Light may reach the film of an underwater camera through its lens alone, so one baffle a year has to close the space round the lens. It fixes under a flat film gate, 48 × 40 mm, with two M3 threads 20 mm to each side of the lens's axis; the lens body that passes through is 32 mm across. Gate and lens are lowered blind into a round steel chamber of 88 mm, whose floor lies 12 mm below the gate and carries a soft foam ring of 66 × 82 mm, 8 mm high when free. The same piece must keep the hanging mechanism from swinging in the chamber.

A flat ring closes the gap, and the foam seals it to the floor. At 6 mm thick it leaves 6 mm above the floor, so the 8 mm foam is squeezed by a quarter and seals without a hard stop.

The outside is 87 mm, 0.5 mm clear of the chamber all round. That is close enough to steady the mechanism, and a 2 mm chamfer on the lower edge finds the way in when nobody can see it. The 32.4 mm bore leaves 0.2 mm round the lens.

Black acetal stops light through its thickness, slides on the steel wall and sheds no metal dust near the film. It is turned in one piece. Two 3.4 mm holes are drilled at 20 mm; the screw heads stay inside the foam ring's 33 mm inner radius.

The part in build123d (millimetres):

```python
"""Light baffle. Screwed flat under the gate and sealed to the chamber's floor by a foam ring, it lets light in through the lens alone. It also steadies the hanging mechanism."""

import math
from collections import namedtuple
from build123d import *

LENS_D = 32
BAFFLE_D = 87
BAFFLE_T = 6
BAFFLE_PLAY = 0.4
BAFFLE_CHAMFER = 2
BAFFLE_SCREW_X = 20
CLEARANCE = {2: 2.4, 3: 3.4, 4: 4.5, 5: 5.5, 6: 6.6, 8: 9, 10: 11, 12: 13, 16: 17.5}
Z = Vector(0, 0, 1)
BASE = (Align.CENTER, Align.CENTER, Align.MIN)


def tan(degrees):
    return math.tan(math.radians(degrees))


Bore = namedtuple("Bore", "at along d depth blind thread pitch thread_l ream lead_in", defaults=(False, None, None, None, None, 0))


def clear(at, along, screw, depth):
    return Bore(at, along, CLEARANCE[screw], depth)


def drill(holes):
    """Cuts the holes from the part that is being built; a blind one ends in the drill's point."""
    for hole in holes:
        mouth = Plane(hole.at, z_dir=hole.along)
        with Locations(mouth):
            Cylinder((hole.ream or hole.d) / 2, hole.depth, align=BASE, mode=Mode.SUBTRACT)
            if hole.thread:
                Cylinder(hole.thread / 2, hole.thread_l, align=BASE, mode=Mode.SUBTRACT)
            if hole.lead_in:
                Cone(hole.ream / 2 + hole.lead_in, hole.ream / 2 - hole.lead_in, 2 * hole.lead_in, align=BASE, mode=Mode.SUBTRACT)
        if hole.blind:
            with Locations(mouth.offset(hole.depth)):
                Cone(hole.d / 2, 0, hole.d / 2 * tan(31), align=BASE, mode=Mode.SUBTRACT)


BAFFLE_OUTSIDE = [(BAFFLE_D / 2 - BAFFLE_CHAMFER, -BAFFLE_T), (BAFFLE_D / 2, BAFFLE_CHAMFER - BAFFLE_T), (BAFFLE_D / 2, 0)]
BAFFLE_BORE = LENS_D + BAFFLE_PLAY
BAFFLE_HOLES = [clear((k * BAFFLE_SCREW_X, 0, 0), -Z, 3, BAFFLE_T) for k in (-1, 1)]
profile = BAFFLE_OUTSIDE + [(BAFFLE_BORE / 2, 0), (BAFFLE_BORE / 2, -BAFFLE_T)]
holes = BAFFLE_HOLES

with BuildPart() as part:
    with BuildSketch(Plane.XZ):
        Polygon(*profile, align=None)
    revolve(axis=Axis.Z)
    drill(holes)

result = part.part
```
